Chips and coolant must stay out of the oil well that holds a rotary table's tilt gears. Design its cover, 120 a year. x is from the platen's centre, y from the tilt worm's axis, heights from the base's top.

The well's opening runs from x −157 to 49 and y ±30.5. Oil is topped up from above.

- A toothed sector, 30 mm wide, dips in at y 0. It swings about x −115, height 90, with a rim radius of 85.8 mm and a wider hub of 72 mm radius.
- A 30 mm cross worm, 32 mm long, turns at x 15, height 24.3. Its 30 mm bearing enters from the +y side as far as y 20.
- Level, the housing's underside is at height 45. Upright, its rear comes down to height 6 around x −130, wherever y is below −25.
- A trunnion ring turns beyond y 37.
- The tilt worm, 42 mm across, stands up to height 11.7 from x −140 to −90. Its wheel reaches height 13.9 from x 5 to 25, and its bearings 8.2.

Moving parts pass close by, so the cover follows them in three steps. I mill it from 6061-T6 flat, hollow it from below and paint it. 

- **Flange:** 3 mm thick and 70 mm wide, which covers the opening and stays 2 mm from the trunnion ring.
- **Ridge:** 14 mm high, 4 mm under the sector's hub. At 48 mm wide it passes the upright housing with 1 mm to spare.
- **Slot:** 84 × 31 mm. The sector's rim is 79.6 mm long at the ridge's top, so it nearly fills the slot at every tilt. That alone doesn't keep coolant and fine chips out: 0.5 mm stays open at each side and 2.2 mm at each end, and the tooth gaps lead through. So I glue a felt wiper, 94 × 48 mm and 3 mm thick, on the ridge round the slot, with an opening of 84 × 29 mm that rubs on the sector; the hub clears it by 1 mm. The felt can't close the gaps between the teeth: upright, one stands at each end of the slot and leaves up to 3 mm open. So a fringe of nylon bristles, glued under the felt at each end, reaches 10 mm into the slot and ends 7 mm short of the tilt worm. The teeth can still carry some coolant and fine chips past felt and bristles, so the oil must be checked for both.
- **Hood:** the cross worm reaches height 39.3 and the housing is at 45. A 2.5 mm roof, from 40.5 to 43, fits between.

The bearing enters through a 30.5 mm hole, and a 14 mm hole takes a filler cap. The 0.25 mm left open round the bearing would let coolant in too, so it is closed with sealant once the bearing is in. The model shows the milled cover alone; felt and bristles are glued on after painting. Five M5 screws hold the flange, none at the rear on the −y side, where a head would hit the housing.

CAD program (build123d, mm):

```python
"""Gear cover."""

from math import asin, cos, degrees, pi, radians, sqrt
from typing import NamedTuple
from build123d import *

DOWN = (0, 0, -1)
FRONT = (0, -1, 0)
STANDING = (Align.CENTER, Align.CENTER, Align.MIN)
PITCH = {3: 0.5, 5: 0.8, 6: 1, 8: 1.25, 10: 1.5, 12: 1.75, 16: 2, 20: 2.5}  # ISO 261, coarse


class Holes(NamedTuple):
    """Like holes: mouths, direction, size and depth; fit is drill, ream or tap; sink is a counterbore, cone a countersink."""
    name: str
    places: list
    along: tuple
    d: float
    depth: float
    fit: str = "drill"
    through: bool = False
    sink: tuple = ()
    cone: float = 0
    fine: float = 0
    pitch = property(lambda h: h.fine or PITCH.get(h.d, 0))


class Gearing(NamedTuple):
    """A right-hand worm and its wheel: normal module, 20 degrees pressure angle; throat is the depth of the rim's hollow, if it has one."""
    module: float
    starts: int
    teeth: int
    worm_d: float
    worm_length: float
    width: float
    backlash: float
    throat: float = 0.6
    helix = property(lambda g: degrees(asin(g.starts * g.module / g.worm_d)))
    pitch = property(lambda g: pi * g.module / cos(radians(g.helix)))
    lead = property(lambda g: g.starts * g.pitch)
    radius = property(lambda g: g.teeth * g.pitch / (2 * pi))
    rim = property(lambda g: g.radius + g.module + g.throat)
    centres = property(lambda g: g.radius + g.worm_d / 2)
    worm_tip_d = property(lambda g: g.worm_d + 2 * g.module)
    worm_root_d = property(lambda g: g.worm_d - 2.5 * g.module)

    def root(g, z):
        """Radius of the wheel's root, z from its middle."""
        return g.centres - sqrt((g.worm_d / 2 + 1.25 * g.module) ** 2 - z ** 2)


TILT = Gearing(module=3, starts=1, teeth=54, worm_d=36, worm_length=50, width=30, backlash=0.12, throat=1.5)
INPUT = Gearing(module=2, starts=3, teeth=20, worm_d=26, worm_length=32, width=20, backlash=0.2)
BASE_H = 40
PIVOT_X, PIVOT_Z = -115, 130
TILT_Z = PIVOT_Z - TILT.centres
INPUT_X, INPUT_Z = 15, TILT_Z + INPUT.centres
SNOUT_D = 30
LEDGE_X = -162
COVER_XS, COVER_W, COVER_T, COVER_WALL = (LEDGE_X, 66), 70, 3, 4
RIDGE_W, RIDGE_H, HOOD_XS, HOOD_W, HOOD_H, SECTOR_SLOT, FILLER_X = 48, 14, (-6, 54), 56, 43, (84, TILT.width + 1, 3), -50
COVER_ROOMS = [(COVER_XS[0] + COVER_WALL, INPUT_X, RIDGE_W - 2 * COVER_WALL, RIDGE_H - COVER_WALL),
               (HOOD_XS[0] + COVER_WALL, HOOD_XS[1] - COVER_WALL, HOOD_W - 2 * COVER_WALL, HOOD_H - 2.5)]  # from, to, width, height
OIL_CAP_D = 14
COVER_HOLES = [Holes("Screws", [(x, y, COVER_T) for x, y in ((-125, 29.5), (-70, 29.5), (-70, -29.5), (60, 12), (60, -12))], DOWN, 5.5, COVER_T, through=True),
               Holes("Filler", [(FILLER_X, 0, RIDGE_H)], DOWN, OIL_CAP_D, COVER_WALL, "ream", True),
               Holes("Tilt bearing", [(INPUT_X, HOOD_W / 2, INPUT_Z - BASE_H)], FRONT, SNOUT_D + 0.5, COVER_WALL + 5, through=True)]


def drill(*groups):
    for h in groups:
        with Locations(*[Plane(p, z_dir=h.along) for p in h.places]):
            Cylinder(h.d / 2, h.depth, align=STANDING, mode=Mode.SUBTRACT)
            if h.fit == "tap" and not h.through:
                Cylinder((h.d - h.pitch) / 2, h.depth + 3 * h.pitch, align=STANDING, mode=Mode.SUBTRACT)
            if h.sink:
                Cylinder(h.sink[0] / 2, h.sink[1], align=STANDING, mode=Mode.SUBTRACT)
            if h.cone:
                Cone(h.cone / 2, 0, h.cone / 2, align=STANDING, mode=Mode.SUBTRACT)


def rounded(corners):
    """A polygon of (x, y, corner radius)."""
    with BuildSketch(mode=Mode.PRIVATE) as shape:
        Polygon(*[c[:2] for c in corners], align=None)
        for x, y, r in corners:
            if r:
                fillet(shape.vertices().sort_by_distance((x, y))[0], r)
    return shape.sketch


def rectangle(x0, x1, y, width, r):
    return [(x0, y - width / 2, r), (x1, y - width / 2, r), (x1, y + width / 2, r), (x0, y + width / 2, r)]


def cover_tiers():
    """Outline and height of flange, ridge and hood."""
    side = [(COVER_XS[0], RIDGE_W / 2, 4), (HOOD_XS[0] - 30, RIDGE_W / 2, 20), (HOOD_XS[0] - 5, HOOD_W / 2, 20), (HOOD_XS[1], HOOD_W / 2, 8)]
    return [(rounded(rectangle(*COVER_XS, 0, COVER_W, 4)), COVER_T), (rounded([(x, -y, r) for x, y, r in side] + side[::-1]), RIDGE_H),
            (rounded(rectangle(*HOOD_XS, 0, HOOD_W, 8)), HOOD_H)]


with BuildPart() as cover:
    for outline, height in cover_tiers():
        extrude(outline, height)
    for x0, x1, width, height in COVER_ROOMS:
        extrude(rounded(rectangle(x0, x1, 0, width, 6)), height, mode=Mode.SUBTRACT)
    with BuildSketch():  # slot for the sector; a felt wiper and bristles are glued on round it
        with Locations((PIVOT_X, 0)):
            RectangleRounded(*SECTOR_SLOT)
    extrude(amount=RIDGE_H, mode=Mode.SUBTRACT)
    drill(*COVER_HOLES)

result = cover.part
```
